A door stop on a boring machine's fence needs a body that slides along the fence's top slot, is clamped by a knob and carries a flip-over finger at one end; there are two per machine, 600 a year. Heights are from the fence's top: the slot's mouth is 8.2 mm wide, the neck of the M6 nut in it reaches up to −2.5 mm and the slot's floor is at −12.25 mm, while the finger's M6 pivot screw lies along the fence at +9 mm and enters the body by 9 mm. The knob has an 18 mm hub, stands 20 mm high on a 1.6 mm washer and has a 30 mm stud, and a gear case comes down to +40 mm above it.

The pivot's axis suits a round part, so the body is turned from 22 mm free-cutting bar, 36 mm long, then milled and zinc plated. With its axis 9 mm above the fence, the bar dips 2 mm into the slot. Milling the sides there leaves a 7.9 mm tenon, which keeps the stop in line and clears the nut's neck by 0.5 mm.

The knob's seat is a flat milled 8 mm above the axis, and little else would fit. The knob's top comes to 9 + 8 + 1.6 + 20 = 38.6 mm, 1.4 mm under the gear case. On the uncut bar it would be 3 mm higher and be struck. The stud ends 0.85 mm above the slot's floor, so the seat cannot drop by 1 mm either. The flat is 20 mm long, to clear the 18 mm hub.

A 6.6 mm cross hole takes the stud. One end is tapped M6, 12 mm deep, for the pivot screw, and the 5 mm core hole runs right through.

CAD program (build123d, mm):

```python
"""Stop body. Round bar, drilled through, with a seat for the knob and a tenon for the fence's slot; the finger's pivot screws into its +x end.
The origin is the middle of the bar's axis, 9 mm above the fence's top."""

from build123d import *

EDGE = 0.5
SLOT_MOUTH = 8.2
STOP_D, STOP_L, STOP_AXIS, STOP_TAP = 22, 36, 9, 12
STOP_TENON = SLOT_MOUTH - 0.3
STOP_SEAT, STOP_SEAT_W = 8, 20
PITCH = {3: 0.5, 4: 0.7, 5: 0.8, 6: 1, 8: 1.25, 10: 1.5}
CLEAR = {3: 3.4, 4: 4.5, 5: 5.5, 6: 6.6, 8: 9, 12: 13}
X, Y, Z = Vector(1, 0, 0), Vector(0, 1, 0), Vector(0, 0, 1)
CUT = Mode.SUBTRACT
STANDING = (Align.CENTER, Align.CENTER, Align.MIN)
SIDES = (-1, 1)


def at(point, way=Z):
    """A place whose z axis points along way."""
    return Plane(origin=point, x_dir=Y if abs(Vector(way).X) > 0.9 else X, z_dir=way).location


def block(x0, x1, y0, y1, z0, z1, mode=Mode.ADD):
    with Locations(((x0 + x1) / 2, (y0 + y1) / 2, (z0 + z1) / 2)):
        Box(abs(x1 - x0), abs(y1 - y0), abs(z1 - z0), mode=mode)


def boss(d, points, way, length, mode=Mode.ADD):
    with Locations(*[at(p, way) for p in points]):
        Cylinder(d / 2, length, align=STANDING, mode=mode)


def drill(d, points, way, depth):
    boss(d, points, way, depth, CUT)


def tap(d, points, way, depth):
    """Blind tapped holes; the core hole runs three pitches deeper."""
    drill(d, points, way, depth)
    drill(round(d - PITCH[d], 1), points, way, depth + 3 * PITCH[d])


with BuildPart() as p:
    boss(STOP_D, [(-STOP_L / 2, 0, 0)], X, STOP_L)
    chamfer(p.edges().filter_by(GeomType.CIRCLE), EDGE)
    block(-STOP_SEAT_W / 2, STOP_SEAT_W / 2, -STOP_D, STOP_D, STOP_SEAT, STOP_D, CUT)
    for s in SIDES:
        block(-STOP_L, STOP_L, s * STOP_TENON / 2, s * STOP_D, -STOP_D, -STOP_AXIS, CUT)
    tap(6, [(STOP_L / 2, 0, 0)], -X, STOP_TAP)
    drill(6 - PITCH[6], [(-STOP_L / 2, 0, 0)], X, STOP_L)
    drill(CLEAR[6], [(0, 0, -STOP_D / 2)], Z, STOP_D)

result = p.part
```
